A folded steel support, 1.83 m long and ribbed, carries the linear guides of a gluing machine. This rail holds the lower edge of the support's rear wall and spans 1,865 mm between the frame's sides. From the middle of its length, the wall is held on its front face by M6 screws at -850, -430, -40, 130, 490 and 850 mm. The cantilevered beam on the guides can push that edge backward with 470 N. The fixed end of a drag chain sits on top, with two M4 screws at 99 and 111 mm, 2 mm behind the rail's centre line. Both must come off for service. A 1.5 mm roof sheet is welded under this rail and under a like one 112 mm behind it. Forty a year.

If 470 N met the rail at mid-span with pinned ends, the moment would be 219 N m. In a 40 x 40 x 3 tube of S235 that is 47 MPa, or about 56 beside a screw hole, which is harmless. The same load would bend the tube 3.2 mm, so it does not keep the guides straight by itself. The roof sheet joins it to the rail behind in a flat girder some thirty times as stiff, which gives only about 0.1 mm. For that the sheet must be welded all along both rails, not just at its corners.

Screws enter from one side only and the tube is closed by its welded ends, so loose nuts are out. The front wall has six 9 mm holes for M6 rivet nuts and the top wall two 6 mm holes for M4 ones. A thread in the 3 mm wall would have only three turns at M6.

The rail is sawn to 1,865 mm and drilled in a jig, because six holes must match the support's own.

The part in FreeCAD (millimetres):

```python
"""Rear support rail."""

import FreeCAD as App
import Part
from FreeCAD import Vector

UP = Vector(0, 0, 1)
FRONT = Vector(0, -1, 0)


def about(size, middle=0):
    return middle - size / 2, middle + size / 2


RIVET_HOLE = {4: 6, 5: 7, 6: 9}
WIDTH = 1980
WALL = 75
OUT_X = WIDTH / 2
X_START = -685
X_TRAVEL = 1400
TUBE = 40
TUBE_WALL = 3
HALF = TUBE / 2
FRAME_X = OUT_X - WALL / 2
SPAN = 2 * FRAME_X - TUBE
RAIL_Y = 415
SUPPORT_REAR = 116
SUPPORT_RAIL_Y = RAIL_Y + SUPPORT_REAR + HALF
SUPPORT_SCREW_XS = (-850, -430, -40, 130, 490, 850)
CHAIN_XS = (44, 104)
CHAIN_V = 138
LINK_HOLES = (40, 52)
CHAIN_FIXED_X = X_START + X_TRAVEL / 2 + CHAIN_XS[0]


def drill(shape, spots, out, d, depth):
    return shape.cut([Part.makeCylinder(d / 2, depth, spot, -out) for spot in spots])


def rounded_bar(ends, w, h, radius):
    length = ends[1] - ends[0]
    bar = Part.makeBox(length, w, h, Vector(ends[0], -w / 2, -h / 2))
    return bar.makeFillet(radius, [e for e in bar.Edges if e.BoundBox.XLength > length / 2])


def tube(ends, w=TUBE, h=TUBE, wall=TUBE_WALL):
    """Hollow section to EN 10219, along x."""
    outer = rounded_bar(ends, w, h, 2 * wall)
    inner = rounded_bar(ends, w - 2 * wall, h - 2 * wall, wall)
    return outer.cut(inner)


rail = tube(about(SPAN))
rail = drill(rail, [Vector(x, -HALF, 0) for x in SUPPORT_SCREW_XS], FRONT, RIVET_HOLE[6], TUBE_WALL)
rail = drill(rail, [Vector(CHAIN_FIXED_X + x, RAIL_Y + CHAIN_V - SUPPORT_RAIL_Y, HALF) for x in LINK_HOLES], UP, RIVET_HOLE[4], TUBE_WALL)

result = rail
Part.show(result)
```
